We need the front, outer end and rear of a hood that covers a bearing and chain wheel on top of a mixer's pedestal. A separate piece closes its top and vessel side and will be joined to it. Take heights from the top edge of the pedestal's cladding, which is 280 × 540 mm outside and should look continuous with the hood. The frame's top plate, 276.8 × 536.8 mm, rises 17.5 mm inside the hood. In its rear edge are two M6 threads, 70 mm either side of the middle and 9.5 mm up. The chain reaches 245 mm up. A rating plate goes on the front, centred 147 mm up, on 3 mm rivets at 128 × 78 mm. The hood comes off for service and is wiped down; it carries no load. Sixty a year.

One sheet folded to a U gives all three walls with two bends and no seam at the visible corners. I choose 1.52 mm stainless 304, laser cut and folded with a 2 mm inside radius.

It measures 541 × 281 mm outside, 1 mm more than the cladding each way. That leaves 1.2 mm in all between its front and rear walls and the top plate, so it drops on without scraping, yet still reads as one surface with the pedestal. At 275 mm high it leaves about 29 mm over the chain once the top sheet is in.

The two screw holes are in the rear wall only, out of sight. They are 8 mm for M6, so the screws find their threads while the hood settles, then draw the rear wall against the plate. Four 3.2 mm holes in front take the rating plate's rivets.

The model, in CadQuery:

```python
"""Right hood wall."""

import cadquery as cq

PED_W = 280
PED_D = 540
PED_H = 850
AXIS_Z = 950
HOOD_H = {1: 275, -1: 235}  # side 1 is the right one, which drives the vessel; side -1 drives the stirrer
SKIN = 1.52
BEND_R = 2
TOP_T = 15.88
HOOD_PLAY = 0.5
HOOD_W, HOOD_D = PED_W + 2 * HOOD_PLAY, PED_D + 2 * HOOD_PLAY
HOOD_SCREW_X = 70
LABEL_Z = 997
RIVET_PITCH = (128, 78)
UCP215 = dict(bore=75, height=82.55, foot=(74, 275, 28), bolts=217, slot=(28, 25), body=50, rim=92, short=33.3, long=44.5)
TOP_Z = AXIS_Z - UCP215["height"]


def channel(width, depth):
    """Section of a sheet folded to a U: the web's outside lies on y = 0, the legs point to -y."""
    x = width / 2
    r = BEND_R + SKIN
    return (
        cq.Workplane("XY")
        .moveTo(-x, -depth)
        .lineTo(-x, -r)
        .tangentArcPoint((r, r))
        .lineTo(x - r, 0)
        .tangentArcPoint((r, -r))
        .lineTo(x, -depth)
        .lineTo(x - SKIN, -depth)
        .lineTo(x - SKIN, -r)
        .tangentArcPoint((-BEND_R, BEND_R))
        .lineTo(-x + r, -SKIN)
        .tangentArcPoint((-BEND_R, -BEND_R))
        .lineTo(-x + SKIN, -depth)
        .close()
    )


side = 1

wall = (
    channel(HOOD_D, HOOD_W)
    .extrude(HOOD_H[side])
    .rotate((0, 0, 0), (0, 0, 1), -90)
    .translate((HOOD_W / 2, 0, 0))
)

screws = (
    cq.Workplane("XZ")
    .center(0, TOP_Z - TOP_T / 2 - PED_H)
    .pushPoints([(-HOOD_SCREW_X, 0), (HOOD_SCREW_X, 0)])
    .circle(4)
    .extrude(-side * PED_D)
)
wall = wall.cut(screws)

if side > 0:
    rivets = (
        cq.Workplane("XZ")
        .center(0, LABEL_Z - PED_H)
        .rarray(*RIVET_PITCH, 2, 2)
        .circle(1.6)
        .extrude(PED_D)
    )
    wall = wall.cut(rivets)

result = wall
```
